- Holds a motor's terminal box at its right height over the shroud, so that the sponge seal between them is neither crushed nor loose.
- Measured up from the floor of a groove in the shroud:
  - the groove is 8 mm wide, with 0.5 mm radii along its floor
  - the underside of the box lies at 13 mm
- An M4 screw runs down through the box, this part and the groove's floor, and clamps with up to 3 kN.
- Casing at about 100 °C.
- 8,000 a year.

The screw needs solid metal from box to groove, or tightening it would bend the box and flatten the seal. A plain tube 13 mm high does this.

Its 7.5 mm outside drops into the 8 mm groove, and its 4.5 mm bore clears the M4 screw. One end has a 0.5 mm chamfer and goes downward, since a sharp edge would ride up on the groove's floor radii. The chamfered end is the smallest seat, 6.5 mm outside and 4.5 mm inside, or 17 mm². At 3 kN it carries 174 MPa, below the roughly 240 MPa yield of 6061-T6.

All surfaces are round or flat, so the part is turned from bar and cut off to length. The length is the size that matters, because it sets the seal's squeeze.

The model, in build123d:

```python
"""Box spacer. Stands in the top panel's groove, so that a box screw clamps metal all the way.
Drawn upside down: z = 0 is the end under the box, and the chamfered end at z = 13 stands on the groove's floor."""

from build123d import *

CLEAR = {2.5: 2.9, 3: 3.4, 4: 4.5, 5: 5.5, 6: 6.6, 8: 9}
LEAD = 0.5  # lead-in chamfer
FOAM_GAP = 2
HOUSING = 186
SHROUD = 213
CHANNEL_FLOOR = 2.5
BOX_SPACER_D = 7.5
BOX_V = SHROUD / 2 + FOAM_GAP
PANEL_FLOOR_V = HOUSING / 2 + CHANNEL_FLOOR
BOX_SPACER_H = BOX_V - PANEL_FLOOR_V
BASE = (Align.CENTER, Align.CENTER, Align.MIN)
outside = BOX_SPACER_D
bore = CLEAR[4]
height = BOX_SPACER_H

with BuildPart() as spacer:
    Cylinder(outside / 2, height, align=BASE)
    chamfer(spacer.edges().group_by(Axis.Z)[-1], LEAD)
    Hole(bore / 2)

result = spacer.part
```
